A 92 g battery pack, 30 × 62 mm underneath, is strapped on top of a drone's flat frame plate and must neither slide in hard turns nor rest on screw heads. From the plate's centre, with y aft, heads 3.5 mm across and 1.2 mm high stand at (±10, ±10) and (0, 27) mm; strap slots 2.2 mm wide lie at x ±13, and other fittings begin ahead of y −25 and behind y 53. The pack should be able to sit aft of the centre to help balance a camera at the nose. Packs are changed many times a day, in dust, and 3,000 pads are needed yearly.

Grip and height are what count here. EPDM rubber holds a smooth pack sleeve, and pressing it in a simple mould gives the ribs for nothing: they are cut in the upper half, and the lower half is flat for sticking down.

The pad is 1.8 mm thick with 0.4 mm ribs, so the pack rides 1.0 mm above the screw heads. The ribs are 0.8 mm wide at 1.5 mm pitch and run diagonally, so they resist sliding both forward and sideways; the grooves take up dust.

It is 22 mm wide, which leaves 0.9 mm to the strap slots. Its length runs from about y −12 to 41, centred 14 mm aft so that the pack is supported where it helps to balance the camera. Notches and a 4.5 mm hole go round the heads.

CAD program (build123d, mm):

```python
"""Battery pad."""

from functools import cache
from math import asin, atan2, cos, dist, sin
from build123d import *

HEAD_D = 3.5
CORE_R = 27.0
PAD_T, RIB_H, RIB_W, RIB_PITCH = 1.8, 0.4, 0.8, 1.5


def belt(corners):
    """The face inside a belt laid anticlockwise round circles (x, y, r); a negative r is an inside corner."""
    runs = []
    for (x0, y0, r0), (x1, y1, r1) in zip(corners, corners[1:] + corners[:1]):
        way = atan2(y1 - y0, x1 - x0) + asin((r0 - r1) / dist((x0, y0), (x1, y1)))
        out = Vector(sin(way), -cos(way))
        runs.append((Vector(x0, y0) + out * r0, Vector(x1, y1) + out * r1))
    edges = []
    for (a, b), (c, _) in zip(runs, runs[1:] + runs[:1]):
        edges.append(Edge.make_line(a, b))
        if (c - b).length > 1e-6:
            edges.append(Edge.make_tangent_arc(b, b - a, c))
    return Face(Wire(edges))


def both_sides(half):
    """The corners of a symmetric outline from those of its +x half, front to rear."""
    return half + [(-x, y, r) for x, y, r in reversed(half) if x]


@cache
def make_battery_pad():
    """Anti-slip pad with diagonal ribs, notched round the screw heads."""
    half = [(0, -7.0, -1.0), (5.6, -11.5, 1.0), (8.6, -8.6, -1.0), (10.0, -5.6, 1.0), (10.0, 5.6, 1.0), (8.6, 8.6, -1.0), (8.6, 11.4, -1.0),
            (10.0, 14.4, 1.0), (10.0, 23.0, 1.0), (8.0, CORE_R, -1.0), (10.0, 31.0, 1.0), (10.0, 40.0, 1.0), (5.0, 40.0, 1.0), (0, 37.5, -1.0)]
    with BuildSketch() as plan:
        add(belt(both_sides(half)))
        add(belt([(0, 8.5, 0.8), (2.8, 11.0, 0.8), (0, 13.5, 0.8), (-2.8, 11.0, 0.8)]), mode=Mode.SUBTRACT)
        with Locations((0, CORE_R)):
            Circle(HEAD_D / 2 + 0.5, mode=Mode.SUBTRACT)
    with BuildPart() as pad:
        extrude(plan.sketch, amount=PAD_T + RIB_H)
        with BuildSketch(Plane((0, 14, PAD_T), x_dir=(1, 1, 0))):
            with GridLocations(RIB_PITCH, 0, 37, 1):
                Rectangle(RIB_PITCH - RIB_W, 80)
        extrude(amount=RIB_H, mode=Mode.SUBTRACT)
    return pad.part


result = make_battery_pad()
```
